This housing closes the right end of a robot's elbow, turns the arm's cable inside it and carries the camera mast. Take x along the elbow's axis from the forearm's face, y ahead and z up. Six M4 screws on a 30 mm circle, evenly spaced with one toward +y, hold it to that face, round a 17.5 mm cable hole. A 76 mm cover with three M3 screws on a 67 mm circle shuts it at x = 50. The mast's 8 mm link lies against it from inboard at x = 31, with M6 threads at (y, z) = (8, 90) and (2, 68), and can bring 33 N m about x. A cable leaves toward +y at x = 19, through a bush for an 11 mm hole. An M12 socket sits on top at x = 13, y = -12, and an M24 × 1.5 plug faces -y at x = 28. It works in rain; 40 a year.

Openings on five sides and an arm in one piece point to milling from a block of 6061; at 40 a year a casting would not repay its pattern.

The drum is 76 mm across, as its cover is, and bored to 59 mm. The 8.5 mm wall takes the cover's M3 threads in its middle and leaves the cable the widest room to turn. A 4 mm floor carries the six M4 heads.

The arm grows out of the outer 19 mm of the drum, so its inner face lies at x = 31, where the link bolts on. The two M6 screws are 22.8 mm apart, so 33 N m puts 33 / 0.0228 = 1,450 N across each. Friction alone may not hold that; the screw then takes it in shear, at 1,450 / 20.1 = 72 MPa. A 15 mm deep pocket lightens the arm's root.

Socket and plug each get a flat spot face, since a flange can't seal on a round wall. For the plug a spot face alone would fall short: at y = -36 the flat would be only 2 × √(38² - 36²) = 24.3 mm wide, which leaves under 0.2 mm on each side of the M24 hole, and rain could get in under the plug's 40 mm flange. So a round boss of 40 mm stands there, flat at y = -36, which leaves 8 mm all round the hole; the flange is bedded on it in sealant. Thirty small notches run round the inner edge.

The model, in CadQuery:

```python
"""Right drum."""

from math import acos, atan2, cos, degrees, hypot, radians, sin
import cadquery as cq

FOREARM_RISE = 30
CLEAR = {2: 2.4, 2.5: 2.9, 3: 3.4, 4: 4.5, 5: 5.5, 6: 6.6, 8: 9}
CAP_HEAD = {2: 3.8, 2.5: 4.5, 3: 5.5, 4: 7, 5: 8.5, 6: 10, 8: 13}
GROMMET_D = 11
SOCKET_D = 12
LINK_CIRCLE = 30
BORE = 17.5  # of the axle
DISC_X = (25, 34)
DRUM_D = 76
DRUM_BORE = 59
DRUM_CIRCLE = 67
DRUM_FLOOR = 4
RIGHT_DRUM_X = 84
DRUM_FLUTES = 30
PLUG_X, PLUG_Y, PLUG_THREAD, RIGHT_DRUM_PORT = 62, -36, 24, (53, 0)
DRUM_SOCKET, DRUM_SOCKET_Z = (47, -12), 32
MAST_ARM_X = 65
MAST_LINK_SCREWS = [(8, 90), (2, 68)]


def polar(r, angle, about=(0, 0)):
    return (about[0] + r * cos(radians(angle)), about[1] + r * sin(radians(angle)))


def circle_of(d, count, start=0, about=(0, 0)):
    return [polar(d / 2, start + 360 * k / count, about) for k in range(count)]


def level(axis, at):
    """The sketch plane square to an axis. Its coordinates are (y, z), (x, z) or (x, y)."""
    if axis == "X":
        return cq.Workplane("YZ", origin=(at, 0, 0))
    if axis == "Y":
        return cq.Workplane("XZ", origin=(0, at, 0))
    return cq.Workplane("XY", origin=(0, 0, at))


def boss(axis, d, start, end, at=((0, 0),)):
    length = start - end if axis == "Y" else end - start  # the XZ plane faces -y
    return level(axis, start).pushPoints(list(at)).circle(d / 2).extrude(length)


def mast_arm(r, tip, tip_r):
    """The arm's band, laid round the drum and the mast's upper screw."""
    along = degrees(atan2(tip[1], tip[0]))
    spread = degrees(acos((r - tip_r) / hypot(*tip)))
    return (
        level("X", MAST_ARM_X)
        .moveTo(*polar(r, along - spread))
        .lineTo(*polar(tip_r, along - spread, tip))
        .threePointArc(polar(tip_r, along, tip), polar(tip_r, along + spread, tip))
        .lineTo(*polar(r, along + spread))
        .threePointArc(polar(r, along + 180), polar(r, along - spread))
        .close()
        .extrude(RIGHT_DRUM_X - MAST_ARM_X)
    )


def make_right_drum():
    """Drawn upright, with the arm that carries the mast. The forearm's face is at x = 34 here."""
    r, start = DRUM_D / 2, DISC_X[1]
    slot = (
        level("X", MAST_ARM_X + 4)
        .center(4, 49)
        .slot2D(39, 15)
        .extrude(RIGHT_DRUM_X - MAST_ARM_X - 4)
    )
    return (
        boss("X", DRUM_D, start, RIGHT_DRUM_X)
        .union(mast_arm(r, MAST_LINK_SCREWS[0], 18))
        .union(boss("Y", 40, PLUG_Y, 0, [(PLUG_X, 0)]))  # the plug's flange is bedded on it in sealant
        .cut(boss("X", DRUM_BORE, start + DRUM_FLOOR, RIGHT_DRUM_X))
        .cut(boss("X", BORE, start, RIGHT_DRUM_X))
        .cut(boss("X", 4.4, start, start + 3.5, circle_of(DRUM_D + 1, DRUM_FLUTES)))
        .cut(boss("X", CLEAR[4], start, RIGHT_DRUM_X, circle_of(LINK_CIRCLE, 6, 30 + FOREARM_RISE)))
        .cut(boss("X", 3, RIGHT_DRUM_X, RIGHT_DRUM_X - 9, circle_of(DRUM_CIRCLE, 3, 60)))
        .cut(boss("X", CLEAR[6], MAST_ARM_X, RIGHT_DRUM_X, MAST_LINK_SCREWS))
        .cut(boss("X", CAP_HEAD[6] + 0.7, RIGHT_DRUM_X, MAST_ARM_X + 13, MAST_LINK_SCREWS[1:]))
        .cut(slot)
        .cut(boss("Y", 41, -r, PLUG_Y, [(PLUG_X, 0)]))
        .cut(boss("Y", PLUG_THREAD, -r, 0, [(PLUG_X, 0)]))
        .cut(boss("Y", GROMMET_D, 0, r + 5, [RIGHT_DRUM_PORT]))
        .cut(boss("Z", 18, DRUM_SOCKET_Z, r, [DRUM_SOCKET]))
        .cut(boss("Z", SOCKET_D, 0, r, [DRUM_SOCKET]))
    )


result = make_right_drum()
```
